- The hollow rotor shaft of a robot joint: 3,030 rpm, 2 N m steady, 6.4 N m peak.
- z runs rearward from the joint's output end. Everything below sits on the shaft.
- Front bearing 25 × 32 × 4: z = −0.8 to 3.2.
- Gear's wave generator: bore 28 H6 with two flats 26 mm apart, z = 6 to 18. It must have no lash.
- Lip seal for 35 mm: z = 32.8 to 36.8.
- Bearings 35 × 44 × 5: z = 39 to 44, and 80 to 85; the rear one locates the shaft both ways.
- Rotor, 38 mm bore, bonded: z = 51 to 71.
- Brake disc, 28 mm with flats 26 mm apart, 2.7 N m: z = 88.1 to 93.1.
- Encoder ring, bore 25 R6: z = 97 to 102.
- Through the middle: a 20 mm cable tube that turns slowly.
- Greased in front of the seal, dry behind. 1,800 a year.

The cable tube sets the bore: 22 mm leaves 1 mm all round. The bearings set the outside. Torque hardly matters, as even a 2 mm wall at the flats sees only about 4 MPa at 6.4 N m.

A 41 mm collar stops the rotor, and the steps fall away from it toward both ends. Each piece therefore goes on from its own end.

The shaft is turned from 42CrMo4, which can be hardened under the seal lip. Bearing journals, wave generator seat and encoder ring seat are ground. The seal runs on the same 35 mm step as the bearing behind it, so both are ground in one pass. On the step's front edge, at z = 18, a chamfer of only 0.25 mm could cut the lip as the seal goes on. That edge therefore has a lead-in 1.5 mm deep on the radius, at 20° to the axis and about 4 mm long. It leaves a shoulder about 2 mm high for the wave generator.

A wave generator seat only 0.024 mm over 28 mm would be 0.004 mm short of r5, and could leave a press of just 0.011 mm. The seat is therefore ground to r5, 28.028 to 28.037 mm, for a press of 0.015 to 0.037 mm in the H6 bore. That press carries the torque without lash, and the milled flats only back it up. The same 26 mm across flats at the rear drives the brake disc. Two grooves take snap rings, one before the wave generator and one behind the rear bearing.

The part in build123d (millimetres):

```python
"""Large motor shaft."""

import math
from types import SimpleNamespace as Sizes
from build123d import *

PLAY = 0.02
SEAT_PLAY, JOURNAL_PRESS = 0.012, 0.004  # on the radius of a bearing's G6 seat and k5 journal
CAM_PRESS = 0.016  # on the radius of the wave generator's ground 28 mm seat; r5 is 0.014 to 0.0185
SEAL_LEAD = (1.5, 20)  # lead-in for the lip of the 35 mm seal: depth on the radius, and degrees to the axis
PILOT_FLOAT = 0.6  # before the pilot bearing, whose outer ring slides in the output flange
SNAP = {17.5: (16.95, 2.3, 1.5), 14: (13.5, 2.3, 1.5), 10: (9.6, 1.75, 1.2), 8.5: (8.2, 1.75, 1.2)}  # SW snap rings by shaft radius: groove radius, width, thickness
SNAP_PLAY, SNAP_LAND = 0.05, 1.25  # of a ring in its groove, and the shaft beyond the groove
WIDE = Sizes(name="Wide", r=56, bore=49, inner=42.5, spigot=13, band=12, ring=6.5, screw=4, length=12, count=12, pin=5)
NARROW = Sizes(name="Narrow", r=39, bore=33, inner=27, spigot=10, band=10, ring=5.5, screw=3, length=10, count=8, pin=4)
LARGE = Sizes(
    name="Large", r=59, top=147, rim=108, crown=12, branch_z=62, reach=75, blend=4.5, coupling=WIDE,
    cap_wall=2.5, rib_root=0.6, chamber=54.5, pocket=30, pocket_z=55, sleeve=47, hub=26, motor_floor=44,
    flange_floor=-5.5, collar=52, spline_z=(5, 15), spline_r=43, spline_circle=38.5, spline_screw=30, spline_count=16,
    gear_r=55, gear_circle=51, gear_screw=35, screw=4, count=12, mesh_r=31.5, race_r=46, race_z=(16, 36), bulkhead=39,
    spline_seal=67, bulkhead_seal=94, puller=(19.5, 3),  # bores of the grease room's O-rings; circle and size of the cam's puller threads
    shaft_bore=11, cam_seat=14, cam_end=18, flats=26, rotor_seat=19,
    bearing=(17.5, 22, 5), pilot=(12.5, 16, 4), tube_bearing=(10, 13.5, 4), seal=(17.5, 21, 4), tube=(9, 10), tube_seat=12,
    washer=(5, 0.35),  # waves and thickness: 29 N on the shaft's bearings
    stator=(26.5, 42.5), stack=(51, 71), end_turn=6, slots=18, poles=16,
    floor=75, recess=78, plate_top=85, plate_screw=12,
    brake_r=36, brake_h=15, brake_circle=32, brake_screw=(3, 16),
    motor_track=(64, 1.5, 3.6), output_track=(32, 2, 4),  # pole pairs, pole width and track spacing: iC-MU150 and iC-MU200
    bridge=(40, 48.5), bridge_circle=44.5, slot_end=20, pillar_r=44, top_pillar=20, board_r=52, notch=(43, 24), pad=(16, 40), pad_x=-21,
    centre_hole=16, bus_notch=(10.5, 15), bundle=4.5,
    rated=87, peak=204, amps=12.8, phases="UUVVWW", lead_size=18, cut=Sizes(motor=85, brake=56, encoders=38, plugs=(39, 38), wrist=(36, 26)),
)
SMALL = Sizes(
    name="Small", r=41, top=116, rim=89, crown=10, branch_z=53, reach=53, blend=2.5, coupling=NARROW,
    cap_wall=2, rib_root=0.5, chamber=37, pocket=16, pocket_z=41, sleeve=29.5, hub=16.3, motor_floor=31,
    flange_floor=-5, collar=36, spline_z=(3, 9), spline_r=25, spline_circle=22, spline_screw=20, spline_count=8,
    gear_r=35, gear_circle=32, gear_screw=25, screw=3, count=8, mesh_r=17.8, race_r=27, race_z=(12, 24), bulkhead=26.5,
    spline_seal=37, bulkhead_seal=57, puller=(11, 2.5),
    shaft_bore=6.5, cam_seat=8.5, cam_end=12, flats=15.5, rotor_seat=11,
    bearing=(10, 13.5, 4), pilot=(7.5, 10.5, 4), tube_bearing=(6, 9, 4), seal=(10, 13, 4), tube=(5, 6), tube_seat=7.5,
    washer=(3, 0.25),  # 6.5 N
    stator=(15, 25), stack=(36, 50), end_turn=3.5, slots=12, poles=10,
    floor=53, recess=54, plate_top=60, plate_screw=8,
    brake_r=24, brake_h=12, brake_circle=20.5, brake_screw=(2.5, 12),
    motor_track=(64, 1.28, 3.6), output_track=(32, 1.5, 3.6),  # iC-MU and iC-MU150
    bridge=(28.5, 36), bridge_circle=32, slot_end=15.5, pillar_r=30.5, top_pillar=15, board_r=35, notch=(30, 20), pad=(10, 28), pad_x=-14,
    centre_hole=10.5, bus_notch=(6.5, 10), bundle=2.9,
    rated=10, peak=36, amps=2.7, phases="UVW", lead_size=24, cut=Sizes(motor=66, brake=51, encoders=31, plugs=(34, 36), signals=(25, 25)),
)
LAND = 1.5  # between shaft seal and wave washer
WASHER_ROOM = 0.7
COUNTER_PLATE = 3
HUB = 5  # seat of the motor's encoder ring
RING, READ_GAP = 2, 1.4  # encoder ring, and from it to the board: a 0.9 reader and 0.5 of air
BRIDGE_PILOT = 1.5
HEADROOM = 1.8
ROOF = 4.6
BOSS = (3.5, 3.2)
BOARD = 1.6
for j in (LARGE, SMALL):
    j.bearing_seat, j.pilot_seat = j.bearing[1] + SEAT_PLAY, j.pilot[1] + SEAT_PLAY
    j.bearing_race = j.bearing[1] - (j.bearing[1] - j.bearing[0]) / 3
    j.bearing_z, j.fixed_z = j.motor_floor - j.bearing[2], j.plate_top - j.bearing[2]
    j.washer_z = j.bearing_z - WASHER_ROOM
    j.seal_z = j.washer_z - LAND - j.seal[2]
    j.cam_z = j.spline_z[0] + 1
    j.cam_groove = j.cam_z - SNAP[j.cam_seat][2] - SNAP_PLAY
    j.pilot_z = j.cam_groove - SNAP_LAND - j.pilot[2]
    j.tube_z = j.pilot_z - PILOT_FLOAT - j.tube_seat
    j.bridge_z = j.plate_top - BRIDGE_PILOT
    j.plate_seat = j.bridge_z - j.screw - 0.2
    j.brake_top = j.plate_top + j.brake_h
    j.shaft_end = j.brake_top + 2
    j.ring_top = j.shaft_end + 0.5 + RING
    j.reader_z = j.ring_top + READ_GAP
    j.roof_z = j.reader_z + BOARD + HEADROOM
    j.board_z = j.roof_z + ROOF + BOSS[1]
    j.boss_z = j.board_z + BOARD + j.top_pillar
    j.gear_thread = j.race_z[0] + j.gear_screw - j.bulkhead + 1.5
    j.plate_thread = j.plate_screw - (j.plate_seat - j.floor) + 1.5
UP = (Align.CENTER, Align.CENTER, Align.MIN)


def chamfered(corners):
    """A closed outline (r, z); a third number breaks that corner."""
    points = []
    for before, corner, after in zip(corners[-1:] + corners, corners, corners[1:] + corners[:1]):
        if len(corner) == 2:
            points.append(corner)
            continue
        for other in (before, after):
            share = corner[2] / math.dist(corner[:2], other[:2])
            points.append(tuple(a + (b - a) * share for a, b in zip(corner[:2], other[:2])))
    return points


def half_section(points, flowing=(), arcs=()):
    """The face to revolve about Z. From a point in flowing an S-curve runs on to the next, from one in arcs an arc."""
    with BuildSketch(Plane.XZ) as section:
        with BuildLine():
            for a, b in zip(points, points[1:] + points[:1]):
                if a in flowing:
                    third = (b[1] - a[1]) / 3
                    Bezier(a, (a[0], a[1] + third), (b[0], b[1] - third), b)
                elif a in arcs:
                    RadiusArc(a, b, arcs[a])
                else:
                    Line(a, b)
        make_face()
    return section.sketch


def ring_section(r0, r1, z0, z1):
    return half_section([(r0, z0), (r1, z0), (r1, z1), (r0, z1)])


def shaft_grooves(j):
    """Shaft radius, front and width of the snap rings' grooves: before the cam, and behind the fixed bearing."""
    return [(r, z, SNAP[r][2] + SNAP_PLAY) for r, z in ((j.cam_seat, j.cam_groove), (j.bearing[0], j.plate_top))]


def shaft_steps(j):
    """Radius and rear end of each step: pilot bearing, cam, seal and floating bearing, rotor, fixed bearing, brake, encoder ring."""
    _, groove, width = shaft_grooves(j)[1]
    return [
        (j.pilot[0], j.pilot_z + j.pilot[2]), (j.cam_seat, j.cam_end), (j.bearing[0], j.motor_floor), (j.rotor_seat, j.stack[0] - 3),
        (j.rotor_seat + 1.5, j.stack[0]), (j.rotor_seat - PLAY, j.fixed_z), (j.bearing[0], groove + width + SNAP_LAND),
        (j.cam_seat, j.shaft_end - HUB), (j.pilot[0], j.shaft_end),
    ]


def shaft_press(j, size, end):
    """What a step has over its size. These steps are ground: the bearings' journals, the encoder ring's seat, and the seat whose press carries the cam's torque."""
    return CAM_PRESS if end == j.cam_end else JOURNAL_PRESS if size in (j.pilot[0], j.bearing[0]) else 0


def shaft_profile(j, stock=0):
    """stock: what the ground steps keep for grinding."""
    corners, start = [(j.shaft_bore, j.pilot_z)], j.pilot_z
    for size, end in shaft_steps(j):
        press = shaft_press(j, size, end)
        more = stock + press if press else 0
        r, edge = size + more, 0.25 + more
        if end == j.motor_floor:  # the seal's lip goes on over this step's front edge
            depth, angle = SEAL_LEAD
            corners += [(size - depth, start), (r, start + (depth + more) / math.tan(math.radians(angle))), (r, end)]
        else:
            corners += [(r, start, edge), (r, end)] if end <= j.stack[0] else [(r, start), (r, end, edge)]
        start = end
    return chamfered(corners + [(j.shaft_bore, j.shaft_end)])


def shaft_flats(j):
    return [(j.pilot_z, j.cam_end), (j.plate_top + COUNTER_PLATE - 0.1, j.shaft_end)]


j = LARGE

with BuildPart() as part:
    revolve(half_section(shaft_profile(j)))
    for r, z, width in shaft_grooves(j):
        revolve(ring_section(SNAP[r][0], r + 1, z, z + width), mode=Mode.SUBTRACT)
    for start, end in shaft_flats(j):
        with Locations(*[(0, side * (j.flats / 2 + 2), start) for side in (1, -1)]):
            Box(2 * j.cam_seat, 4, end - start, align=UP, mode=Mode.SUBTRACT)

result = part.part
```
